The steel head of a robot's spring cylinder has a cross bore, 62 mm in diameter, that leaves a bearing and its shaft nut open to dust and splashes; a removable cover is wanted for the outer end of that bore. Put the datum where the bore's axis meets the cylinder's axis: the shaft ends 22 mm out along the bore, and the head's outside is a cone round the cylinder's axis, from 81 mm radius at 28 mm below the datum to 30 mm radius at 46 mm above, and under it a steeper cone that widens to 96 mm radius at 85 mm below the datum; the edge between the two is rounded to 30 mm radius, the top edge to 20 mm. The cover should continue that outside without a ledge that collects dirt, and must come off for access to the nut. Each robot has two such heads, which makes 800 covers a year.

Because the bore breaks out through a cone, its rim lies much further out at the bottom than at the top. A flat plug would leave a pocket, so the cover's front follows the cone and lies flush with the head all round.

NBR suits a plug that is pulled out and pushed back. The body is 62.8 mm across, 0.8 mm over the bore, and holds by that squeeze alone. It starts 26 mm from the datum, which leaves 4 mm to the shaft's end.

It is hollow, with a 3 mm side wall. The inner front is the same cone moved 4.2 mm inward along the bore, so the skin stays fairly even and cures evenly in the compression mould. The open back also lets the wall flex as the cover goes in. It fits only one way up.

The part in OpenSCAD (millimetres):

```openscad
// Balancer cap.

$fn = 240;

SQUEEZE = 0.8;
BALANCER_D = 192;
BALANCER_SEAM = -85;
HEAD_BORE = 62;

CAP_START = 26;
CAP_WALL = 3;

function unit(v) = v / norm(v);

// The arc of radius r that rounds the convex corner at, on a counterclockwise outline
function rounded(before, at, after, r, steps = 24) =
    let (
        back = unit(before - at),
        on = unit(after - at),
        half = acos(back * on) / 2,
        centre = at + unit(back + on) * r / sin(half),
        first = at + back * r / tan(half) - centre,
        start = atan2(first[1], first[0]),
        sweep = 180 - 2 * half
    )
    [for (i = [0:steps])
        let (a = start + sweep * i / steps)
        centre + r * [cos(a), sin(a)]];

module balancer_head() {
    foot = [BALANCER_D / 2, BALANCER_SEAM];
    shoulder = [162 / 2, -28];
    brow = [60 / 2, 46];
    top = [0, 46];

    rotate_extrude()
        polygon(concat(
            [[0, BALANCER_SEAM], foot],
            rounded(foot, shoulder, brow, 30),
            rounded(shoulder, brow, top, 20),
            [top]
        ));
}

module balancer_cap_body(inset, start) {
    intersection() {
        translate([0, start, 0])
            rotate([-90, 0, 0])
                cylinder(d = HEAD_BORE + SQUEEZE - 2 * inset, h = BALANCER_D - start);
        translate([0, -1.4 * inset, 0])
            balancer_head();
    }
}

difference() {
    balancer_cap_body(0, CAP_START);
    balancer_cap_body(CAP_WALL, 0);
}
```
